This cover closes a 40-cell e-bike battery pack, with a finger hold that takes 500 N toward the nose. In mm from centre plane, nose and tube (x/y/z), the tray is 95 wide and 367 long, narrowing ahead of y 50 to 70 at the nose; its seam runs at z 16, rises to 47 at y 37–55 and 40.5 aft of y 308, and carries a tongue (1.1 wide, 2 high, set in 1.2) under a 1.6×3.2 sponge strip, 2.9 mm screw posts at ±19/11.5/35 and ±19/356/59, and flank lugs for 2.5 mm screws at y 110, 185 and 258, z 24.5. Inside are a lock (to z 42 at y 46), a gauge board (36/336/40.3) and the cell block's stops (z 114.5 at y 121 and 282; 134 N at 5 g); expect road spray, 420×105×140 mm of room and 20,000 a year.

The cover is injection moulded in flame-retardant PC-ABS, with 1° of draft and a 3 mm roof. Its flanks are 3.5 mm thick, since the 1.5 mm groove for the strip has to leave 1 mm on each side. The groove is 4.2 mm deep; the 2 mm tongue leaves 2.2 mm, so the 3.2 mm strip is squeezed by 31%. If the groove's inner wall shared the flank's 1° lean, it would undercut the mould by 0.07 mm, and by up to twice that where the seam climbs. So from the seam up that wall leans 0.5° the other way, and the groove narrows upward from its 1.5 mm mouth to 1.4 mm, or 1.3 mm on the steepest climb, where the tongue's tip keeps about 0.1 mm of play.

The finger hold is a pocket in the sloping nose, about 50 mm wide, with an upright front wall about 12 mm high. Its floor at z 47 is 3 mm thick and stays above the lock.

Four hollow posts take the end screws, and six countersunk holes the side screws. Shared evenly, 500 N is 50 N a screw. The side screws also hold the seam shut over the 344 mm between the posts.

Four cross ribs end 0.5 mm above the cell block's stops and catch it in a shock.

The model, in CadQuery:

```python
"""Cover."""

import math
from functools import cache
import cadquery as cq

DRAFT = 1
FINE_DRAFT = 0.6
PILOT = 2.3
LENGTH = 367
WIDTH = 95
TOP = 123.5
WALL = 3
FLANK_WALL = 3.5  # the cover's upright walls, which hold the seal's groove
SHOULDER_R = 10
PLAN = [(0, -0.5, 250), (35, 2, 15), (WIDTH / 2, 50, 150), (WIDTH / 2, LENGTH, 14)]
CHIN, BROW, CREST = (-9, 0), (3.5, 44.5, 24), (82.5, TOP, 65)
HAUNCH, TAIL_FOOT = (336, TOP, 22), (374, 42)
SEAM_Z, EAR_Z = 16, 47
TAIL_SEAM_Z = 40.5
SEAM = [(15, SEAM_Z, 10), (37, EAR_Z, 12), (55, EAR_Z, 12), (74, SEAM_Z, 8), (284, SEAM_Z, 8), (308, TAIL_SEAM_Z, 8)]
BAND_HALF, BAND_NARROWS, BAND_DEEP, BAND_SUNK, BAND_R, BAND_BOW = 30.5, 6.3, 2.8, 0.3, 5, 2.2
BAND_FROM, BAND_FULL, BAND_SHORT = 24, 135, 40  # along the skin: start, full width, end before the tail's foot
BEVEL = 1.4  # width of the band's flank for each mm of depth
GRIP_Y, GRIP_R = 40, 10
GRIP_FLOOR = 47
LIP_W = 1
GROOVE_W = 1.5
GROOVE_DRAFT = 0.5  # of the groove's inner wall, against the flank's lean
TONGUE_H = 2
SEAL_ROOM = 2.2
POSTS = [(s * 19, y, z) for y, z in ((11.5, 35), (356, 59)) for s in (1, -1)]  # x, y, top of the tray's posts, where the cover's begin
POST_LAND = 8.2
LUG_YS = (110, 185, 258)
LUG_X = 37.3
SIDE_SCREW_Z = 24.5
SIDE_SCREW_X = 46.9
SIDE_SCREW_D = 2.5
SIDE_HEAD = 4.7
SERIES = 10
PITCH = 23
BLOCK_Y = 86.5
CROWNS = [BLOCK_Y + PITCH * (c + 0.5) for c in range(SERIES)]  # y of the top cells
STOOL_YS = (CROWNS[1], CROWNS[-2])
STOOL_Z = 114.5
STOP_GAP = 0.5
STOP_RIBS = 19
GAUGE_X = 36
GAUGE_Y = 336
SIDE_SCREWS = [
    cq.Location(cq.Vector(s * SIDE_SCREW_X, y, SIDE_SCREW_Z), cq.Vector(0, 1, 0), s * 90) for s in (1, -1) for y in LUG_YS
]


def bend(before, corner, after):
    """The corner's point, or the start, middle and end of the arc that rounds it."""
    at = cq.Vector(*corner[:2])
    if len(corner) == 2:
        return [at]
    radius = corner[2]
    back = (cq.Vector(*before[:2]) - at).normalized()
    on = (cq.Vector(*after[:2]) - at).normalized()
    half = back.getAngle(on) / 2
    reach = radius / math.tan(half)
    middle = at + (back + on).normalized() * (radius / math.sin(half) - radius)
    return [at + back * reach, middle, at + on * reach]


def trace(path, corners):
    """Draw the path on, round all corners but the first and the last."""
    for before, corner, after in zip(corners, corners[1:], corners[2:]):
        start, *arc = bend(before, corner, after)
        path = path.lineTo(start.x, start.y)
        if arc:
            path = path.threePointArc(*arc)
    return path


def outline(workplane, corners, inset=0):
    """A polygon, rounded at the corners that have a radius."""
    turn = sum(a[0] * b[1] - a[1] * b[0] for a, b in zip(corners, corners[1:] + corners[:1]))
    corners = corners[:: 1 if turn > 0 else -1]
    start = bend(corners[-1], corners[0], corners[1])[-1]
    shape = trace(workplane.moveTo(start.x, start.y), corners + corners[:2]).close()
    return shape.offset2D(-inset, "intersection") if inset else shape


def both_sides(half):
    return half + [(-u, *rest) for u, *rest in half[::-1] if u]


def across(corners, inset=0):
    """A side view, extruded through the whole width."""
    return outline(cq.Workplane("YZ", origin=(-WIDTH, 0, 0)), corners, inset).extrude(2 * WIDTH)


@cache
def under_seam(rise=0):
    return across([(-60, -60), (-60, SEAM_Z), *SEAM, (LENGTH + 60, TAIL_SEAM_Z), (LENGTH + 60, -60)], -rise)


@cache
def flanks(inset):
    return outline(cq.Workplane("XY", origin=(0, 0, SEAM_Z)), both_sides(PLAN), inset).extrude(TOP, taper=DRAFT)


def seam_height(y):
    corners = [(-60, SEAM_Z), *SEAM, (LENGTH + 60, TAIL_SEAM_Z)]
    bends = [point for three in zip(corners, corners[1:], corners[2:]) for point in bend(*three)]
    points = [cq.Vector(*corners[0]), *bends, cq.Vector(*corners[-1])]
    a, b = next((a, b) for a, b in zip(points, points[1:]) if y <= b.x)
    return a.y + (b.y - a.y) * (y - a.x) / (b.x - a.x)


def groove_core():
    """The solid that the groove runs round. From the seam up its wall leans outward, so that the mould draws."""
    rim = outline(cq.Workplane("XY"), both_sides(PLAN)).val()
    steps = [k / 300 for k in range(301)]

    def wall(z):
        points = []
        for s in steps[:-1]:
            at, way = rim.positionAt(s), rim.tangentAt(s)
            inward = cq.Vector(-way.y, way.x)  # the outline runs counter-clockwise
            inset = LIP_W + GROOVE_W
            seam = seam_height(at.y + inset * inward.y)
            inset += (seam - SEAM_Z) * math.tan(math.radians(DRAFT))  # the mouth keeps its width where the seam climbs
            inset -= (z - seam) * math.tan(math.radians(GROOVE_DRAFT))
            points.append(at + inward * inset + cq.Vector(0, 0, z))
        return cq.Wire.assembleEdges([cq.Edge.makeSpline(points, periodic=True, parameters=steps)])

    return cq.Solid.makeLoft([wall(SEAM_Z - 1), wall(EAR_Z + 10)], True)


def seal_groove():
    """The groove for tongue and strip, which follows the seam and narrows upward."""
    return flanks(LIP_W).intersect(under_seam(TONGUE_H + SEAL_ROOM)).cut(under_seam()).cut(groove_core())


def conic(start, corner, end, weight=0.7):
    """A curve from start to end that rounds the corner between them."""
    steps = [k / 24 for k in range(25)]
    points = []
    for t in steps:
        a, b, c = (1 - t) ** 2, 2 * weight * t * (1 - t), t**2
        points.append((start * a + corner * b + end * c) * (1 / (a + b + c)))
    tangents = [(corner - start) * (2 * weight), (end - corner) * (2 * weight)]
    return cq.Edge.makeSpline(points, tangents=tangents, parameters=steps, scale=False)


def band_rim(deep, grow, ahead, z=None):
    """The band's outline at a depth under the skin, widened by grow and lengthened ahead; with z, its plan at that height."""
    skin = trace(cq.Workplane("XY").moveTo(*BROW[:2]), [BROW, CREST, HAUNCH, TAIL_FOOT]).lineTo(*TAIL_FOOT)
    spine = skin.wire().val()
    length = spine.Length()

    def spot(s, x):
        at, way = spine.positionAt(s / length), spine.tangentAt(s / length)
        return cq.Vector(x, at.x + deep * way.y, z or at.y - deep * way.x)

    first, last, r = BAND_FROM + BAND_R, length - BAND_SHORT - BAND_R, BAND_R + grow
    stations = [first + (last - first) * k / 60 for k in range(61)]
    side = [spot(s, BAND_HALF + grow - BAND_NARROWS * max(0, (BAND_FULL - s) / (BAND_FULL - BAND_FROM)) ** 2) for s in stations]
    front = first - r - ahead
    nose = [spot(front - 0.6, side[0].x - r), spot(front, side[0].x), side[0]]
    tail = [side[-1], spot(last + r, side[-1].x), spot(last + r, side[-1].x - r)]
    right = [cq.Edge.makeSpline(side, parameters=stations), conic(*nose), conic(*tail)]
    lip = cq.Edge.makeBezier([nose[0], spot(front - 0.6 - BAND_BOW, 0), cq.Vector(-nose[0].x, nose[0].y, nose[0].z)])
    end = cq.Edge.makeLine(tail[2], cq.Vector(-tail[2].x, tail[2].y, tail[2].z))
    return cq.Wire.assembleEdges([lip, *right, end, *[edge.mirror("YZ") for edge in right]])


def band(inset):
    """The sunken, crowned band with its bevel, and the finger recess that it ends in."""
    ahead = inset * math.sqrt(2)  # keeps the wall even where the recess meets the slope
    foot, rim = (BAND_DEEP + inset, inset, ahead), (inset - 1, inset + (BAND_DEEP + 1) * BEVEL, -ahead)
    grip = (GRIP_Y, BROW[1] + GRIP_Y - BROW[0], GRIP_R)
    recess = cq.Solid.makeLoft(
        [band_rim(foot[0], inset - 1, foot[2], 30), band_rim(*foot), band_rim(*rim), band_rim(*rim, TOP + 10)], True
    )
    crown = []
    for x in (-40, 0, 40):
        sunk = BAND_SUNK + (BAND_DEEP - 2 * BAND_SUNK) * (x / BAND_HALF) ** 2
        corners = [(GRIP_Y - 3, 10), grip, CREST, HAUNCH, TAIL_FOOT, (TAIL_FOOT[0], 10)]
        crown.append(outline(cq.Workplane("YZ", origin=(x, 0, 0)), corners, sunk + inset).val())
    under_floor = cq.Workplane("XY", origin=(0, 0, GRIP_FLOOR - inset)).rect(2 * WIDTH, 3 * LENGTH).extrude(-TOP)
    return cq.Workplane(obj=recess).cut(cq.Solid.makeLoft(crown)).cut(under_floor)


@cache
def cover_body(inset):
    body = flanks(inset * FLANK_WALL / WALL).intersect(
        across([CHIN, BROW, CREST, HAUNCH, TAIL_FOOT, (TAIL_FOOT[0], 0)], inset)
    )
    walls = body.faces().filter(lambda face: abs(face.normalAt().z) < 0.1)
    shoulder = walls.edges().filter(lambda edge: min(v.Z for v in edge.Vertices()) > SEAM_Z + 1)
    return shoulder.fillet(SHOULDER_R - inset).cut(band(inset))


def cover_rib(y, corners):
    """An upright rib of that front view, 1 thick at its lowest edge."""
    low = min(z for _, z in corners)
    root = 0.5 + (TOP - low) * math.tan(math.radians(FINE_DRAFT))
    rib = outline(cq.Workplane("XZ", origin=(0, y + WALL, 0)), corners).extrude(2 * WALL)
    return rib.intersect(across([(y - 0.5, low), (y + 0.5, low), (y + root, TOP), (y - root, TOP)]))


arch = [(LUG_X - 0.1, STOOL_Z + STOP_GAP), (LUG_X + 0.4, 72), (WIDTH / 2, 55), (WIDTH / 2, TOP)]
inside = cover_rib(GAUGE_Y, [(GAUGE_X - 1, TAIL_SEAM_Z), (WIDTH / 2, TAIL_SEAM_Z), (WIDTH / 2, TOP), (GAUGE_X - 2, TOP)])
for y in STOOL_YS:  # ribs that stop the cell block in a shock
    for s in (1, -1):
        inside = inside.union(cover_rib(y + s * STOP_RIBS / 2, both_sides(arch)))
for x, y, z in POSTS:
    at = cq.Vector(x, y, z)
    inside = inside.union(cq.Solid.makeCone(POST_LAND / 2, POST_LAND / 2 + 0.25, 25, at))
    inside = inside.cut(cq.Solid.makeCone(PILOT / 2 + 0.05, PILOT / 2 - 0.2, 25, at))
inside = inside.intersect(cover_body(WALL / 3))

# the finger recess hangs lower than the seam's ears
below = under_seam().cut(
    cq.Workplane("XY", origin=(0, GRIP_Y, GRIP_FLOOR)).box(2 * BAND_HALF + 2 * WALL, 30, 4 * WALL)
)

cover = (
    cover_body(0)
    .cut(cover_body(WALL))
    .union(inside)
    .cut(below)
    .cut(seal_groove())
)

# through the flank, since upright side bosses would need lifters
shank = SIDE_SCREW_D / 2 + 0.15
screw = (
    cq.Workplane("XZ")
    .polyline(
        [
            (0, -WALL - 0.5),
            (shank, -WALL - 0.5),
            (shank, shank - SIDE_HEAD / 2),
            (SIDE_HEAD / 2, 0),
            (SIDE_HEAD / 2, 1),
            (0, 1),
        ]
    )
    .close()
    .revolve(360, (0, 0, 0), (0, 1, 0))
)
for place in SIDE_SCREWS:
    cover = cover.cut(cq.Workplane(obj=screw.val().moved(place)))

result = cover
```
